This is the rear half of a robot's screen housing, 300 a year. Distances run forward from the tilt axis. A front bezel, 162 x 236 mm with 8 mm corners, meets it 105 mm out and takes four 2.2 mm screws from behind, on 148 x 210 mm. Two steel arms, 52 mm over their outsides, hold it: their two mounting plates, 96 x 88 mm over both and 46 mm apart, have their rear faces 82 mm out and four holes for 2.9 mm screws, on a 75 mm square, driven from the front. The arms run back into a fixed hinge barrel 74.6 mm across, on a 66 mm stem, while the screen tilts back by 15 degrees. A camera bar hooks behind the top edge on two M3 screws, 40 mm apart and 107 mm above the axis, and its cable enters there. The electronics inside give off 11 W.

Bosses, vents and a close fit to the bezel call for moulding, and PC-ABS stands the heat of the electronics better than plain ABS. Walls are 2 mm.

The shell steps back in three stages, so it looks thin from the side: a 12 mm deep rim, a bulge narrowing to 104 x 120 mm over the arms' plates, and a 60 mm square snout round the arms. The snout ends in a hollow that follows the barrel with 1 mm of gap, and so keeps that gap as the screen tilts. Only its lowest 11 mm are cut straight, 1 mm ahead of the stem while the screen is upright; there the gap grows to 7 mm at full tilt.

Four bosses meet the plates 82 mm out, with 2.3 mm pilot holes. Warm air rises through two rows of eight slots in the bulge and four groups of five in the rim, each slot 2.6 mm wide. A notch in the top edge lets the camera's cable in.

The model, in CadQuery:

```python
"""Screen back."""

import math

import cadquery as cq

STEM_D = 66
BARREL_D = 74
ARM_Y = -82
ARM_SCREWS = (75, 75)
SCREEN_Y = -109  # glass ahead of the tilt axis
SCREEN_W, SCREEN_H, SCREEN_R, SCREEN_T, BEZEL_T, SCREEN_WALL = 162, 236, 8, 16, 4, 2
BULGE_W, BULGE_H, BULGE_Y = 104, 120, -71
SNOUT = 58
HEAD_VENT, HEAD_VENT_PITCH, HEAD_VENTS = (12, 2.6), (6, 92), 8
RIM_VENTS_AT, RIM_VENTS = (104, 176), 5
BEZEL_SCREWS = (148, 210)
BAR_SCREWS = 40
CLEAR = {3: 3.4, 4: 4.5, 5: 5.5, 6: 6.6, 8: 9}  # clearance holes
SIDES = (1, -1)  # the robot's left, then its right


def corners(size, at=(0, 0)):
    return [(at[0] + i * size[0] / 2, at[1] + j * size[1] / 2) for i in SIDES for j in SIDES]


def screen_plane(y):
    """Sketches on the screen: x across, y up, and extrusions go forward."""
    return cq.Workplane("XZ", origin=(0, y, 0))


def slab(width, height, radius, y0, y1, taper):
    outline = cq.Sketch().rect(height, width).vertices().fillet(radius).reset()
    return cq.Workplane("ZX", origin=(0, y0, 0)).placeSketch(outline).extrude(y1 - y0, taper=taper)


JOINT_Y = SCREEN_Y + BEZEL_T
SCREEN_BACK_Y = SCREEN_Y + SCREEN_T


def screen_back_body(sunk):
    """Rim, bulge over the electronics and snout over the arms: the outside, or the room in it."""
    return (
        slab(SCREEN_W - 2 * sunk, SCREEN_H - 2 * sunk, SCREEN_R - sunk, JOINT_Y, SCREEN_BACK_Y - sunk, 1.5)
        .faces(">Y").edges().fillet(3 - sunk)
        .union(slab(BULGE_W + 14 - 1.4 * sunk, BULGE_H + 14 - 1.4 * sunk, 20 - sunk, SCREEN_BACK_Y - sunk, BULGE_Y - sunk, 18))
        .faces(">Y").edges().fillet(4 - sunk)
        .union(slab(SNOUT + 2 - 2 * sunk, SNOUT + 2 - 2 * sunk, 8 - sunk, BULGE_Y - sunk, sunk - 18, 1.5))
    )


def hinge_room():
    barrel = cq.Workplane("YZ").circle((BARREL_D + 2.6) / 2).extrude(SNOUT, both=True)
    stem = (
        cq.Workplane("XY")
        .box(2 * SNOUT, STEM_D / 2 + 1, SNOUT, centered=(True, False, False))
        .translate((0, -STEM_D / 2 - 1, -SNOUT))
    )
    return barrel.union(stem)


BAR_HOLES = [(s * BAR_SCREWS / 2, SCREEN_H / 2 - 11) for s in SIDES]

floor = BULGE_Y - SCREEN_WALL
back = screen_back_body(0).cut(screen_back_body(SCREEN_WALL)).cut(hinge_room())

arm_posts = screen_plane(floor).pushPoints(corners(ARM_SCREWS))
back = back.union(arm_posts.circle(3.2).extrude(floor - ARM_Y, taper=1))
back = back.cut(
    screen_plane(floor).pushPoints(corners(ARM_SCREWS)).circle(2.3 / 2).extrude(floor - ARM_Y)
)

for d, places in ((2.6, corners(BEZEL_SCREWS)), (CLEAR[3], BAR_HOLES)):
    back = back.cut(screen_plane(SCREEN_BACK_Y).pushPoints(places).circle(d / 2).extrude(SCREEN_WALL))

# air passes up over the electronics
back = back.cut(
    screen_plane(BULGE_Y)
    .rarray(*HEAD_VENT_PITCH, HEAD_VENTS, 2)
    .slot2D(*HEAD_VENT, 90)
    .extrude(SCREEN_WALL, taper=3)
)

# and up inside the rim, to leave below the camera bar
rim_vents = [
    (x + (i - (RIM_VENTS - 1) / 2) * HEAD_VENT_PITCH[0], z)
    for x, z in corners(RIM_VENTS_AT)
    for i in range(RIM_VENTS)
]
back = back.cut(
    screen_plane(SCREEN_BACK_Y)
    .pushPoints(rim_vents)
    .slot2D(*HEAD_VENT, 90)
    .extrude(SCREEN_WALL, taper=3)
)

# notch for the camera's cable
notch_top = 18 / 2 - 7 / math.tan(math.radians(85))
back = back.cut(
    cq.Workplane("XY", origin=(0, JOINT_Y, SCREEN_H / 2))
    .polyline([(-9, 0), (9, 0), (notch_top, 7), (-notch_top, 7)])
    .close()
    .extrude(-4)
)

result = back
```
